One washer is to serve seven places in a floor scrubber, each with an M10 hexagon screw or nut, 16 mm across flats. That makes 2,100 a year.

- Two ends of the rear axle: it holds a bearing whose inner ring is 25 mm in the bore and 33.6 mm outside. The turning outer ring starts at 34 mm. The axle's end lies 0.5 mm inside the bearing's face. Wheel thrust: 1 kN.
- Three journals of 24.9 mm with 1 mm chamfers: it retains plain bushes with 35 mm flanges. The worst one lifts a 45 kg deck, with shocks of 1.3 kN.
- One plastic chain shoe and one plastic battery bar, both with 11 mm holes: it spreads the clamping force.
- Wet surroundings.

The bearing sets the outside: 32 mm covers the inner ring to within 0.8 mm of its edge and, when centred, clears the outer one by 1 mm. The same size overlaps the bush flanges by 3.5 mm all round. The hole is 11 mm, the normal clearance for M10.

That hole also lets the washer sit 0.5 mm off centre, which leaves 0.5 mm to the turning outer ring at worst. A washer of 33 mm would cover more of the inner ring, but off centre its rim would reach the outer one, which could rub on it and work the axle screw loose.

A load near the rim bends the washer over the edge of the screw head, 6.25 mm further in. At 3 mm thickness, the deck's 1.3 kN shock gives 1,300 x 6.25 / 50 / 1.5 = 108 MPa, and 1 kN of wheel thrust gives 83 MPa. On the rear axle the screw's own clamping force bends it too, as the axle ends inside the bearing. By the same sum it yields at about 2.8 kN, so the axle screws must be set lightly and rely on threadlocker. That is the price of one common part.

It is laser-cut from S235 sheet, tumbled to break the edges and zinc-plated. With seven in each machine, one flat blank without turning is the cheap answer.

CAD program (build123d, mm):

```python
"""End washer."""

import math
from build123d import *

Z = Vector(0, 0, 1)
ASIDE = Mode.PRIVATE


def rect(u0, u1, v0, v1, r=0):
    return [(u0, v0, r), (u1, v0, r), (u1, v1, r), (u0, v1, r)]


def outline(plane, corners, grow=0):
    """A sketch through corners (u, v, radius), offset outward by grow."""
    pts = [Vector(p[0], p[1]) for p in corners]
    hand = math.copysign(1, sum(a.cross(b).Z for a, b in zip(pts, pts[1:] + pts[:1])))
    runs = []
    for k, p in enumerate(pts):
        a, b = (p - pts[k - 1]).normalized(), (pts[(k + 1) % len(pts)] - p).normalized()
        turn, out = math.atan2(a.cross(b).Z, a.dot(b)), (a + b).cross(Z).normalized() * hand
        convex = math.copysign(1, turn * hand)
        r = max((corners[k][2] if len(corners[k]) > 2 else 0) + grow * convex, 0)
        p, leg = p + out * (grow / math.cos(turn / 2)), r * abs(math.tan(turn / 2))
        runs.append([p - a * leg, p - out * (convex * r * (1 / math.cos(turn / 2) - 1)), p + b * leg] if leg > 1e-6 else [p])
    edges = []
    for run, after in zip(runs, runs[1:] + runs[:1]):
        if len(run) == 3:
            edges.append(Edge.make_three_point_arc(*run))
        if (after[0] - run[-1]).length > 1e-6:
            edges.append(Edge.make_line(run[-1], after[0]))
    return plane * Face(Wire(edges))


def turned(profile, at=(0, 0, 0), along=Z, mode=Mode.ADD):
    """A profile of (radius, height, corner radius) revolved about its axis."""
    place = Plane(at, z_dir=along)
    solid = Solid.revolve(outline(Plane(at, place.x_dir, -place.y_dir), profile), 360, Axis(at, along))
    return solid if mode == ASIDE else add(solid, mode=mode)


CLEARANCE = {3: 3.4, 4: 4.5, 5: 5.5, 6: 6.6, 8: 9, 10: 11}
outside = 32  # off centre by the hole's play, it still clears the bearing's outer ring by 0.5
inside = CLEARANCE[10]
z0 = 0
z1 = 3

with BuildPart() as p:
    turned(rect(inside / 2, outside / 2, z0, z1))

result = p.part
```
